- Closes one end of a hollow aluminium suction bar on a robot's gripper, airtight.
- The bar's end is 120 mm wide and 60 high. Its top corners are bevelled by 3 mm, its lower ones square.
- The chamber inside opens over 112 × 52 mm at most, with a solid block in each corner.
- Four M5 threads, 14 mm deep, sit in those blocks at ±52 and ±22 mm from the middle of the end.
- Goods hang from a soft pad 18 mm below the bar, so nothing may reach below the bar's underside.
- Load: 60 kPa of vacuum inside.
- Every gram counts against the robot's payload.
- It comes off now and then to clean out paper dust.
- 4,800 a year.

The vacuum pulls the cap onto its seat, so the cap only has to stay flat enough for a film of sealant. I cut it by laser from 5 mm 6061-T6 sheet, which is light.

Across the chamber's 52 mm height, 60 kPa bends the plate at 0.75 × 0.06 × 52² / 5² = 4.9 MPa, so it hardly bows and the joint stays closed.

The outline matches the bar at 120 × 60 mm. All four corners have a 3 mm radius and the holes are symmetrical, so the cap fits either way up and either face out. Four 5.5 mm holes take M5 × 16 screws, which reach 11 mm into the threads. Nothing stands below the bar, and the screws let the fitter open it for cleaning.

The model, in OpenSCAD:

```openscad
// Bar cap.

$fn = 96;

CLEARANCE = 5.5;  // M5
BAR = [780, 120, 60];
BAR_CAP = 5;
BAR_PORTS = [52, 22];
CORNER = 3;
eps = 0.01;

module rounded_rectangle(size, r) {
    offset(r = r)
        square([size[0] - 2 * r, size[1] - 2 * r], center = true);
}

module bar_cap() {
    difference() {
        linear_extrude(height = BAR_CAP)
            rounded_rectangle([BAR[1], BAR[2]], CORNER);

        for (x = [-1, 1], y = [-1, 1])
            translate([x * BAR_PORTS[0], y * BAR_PORTS[1], -eps])
                cylinder(h = BAR_CAP + 2 * eps, d = CLEARANCE);
    }
}

bar_cap();
```
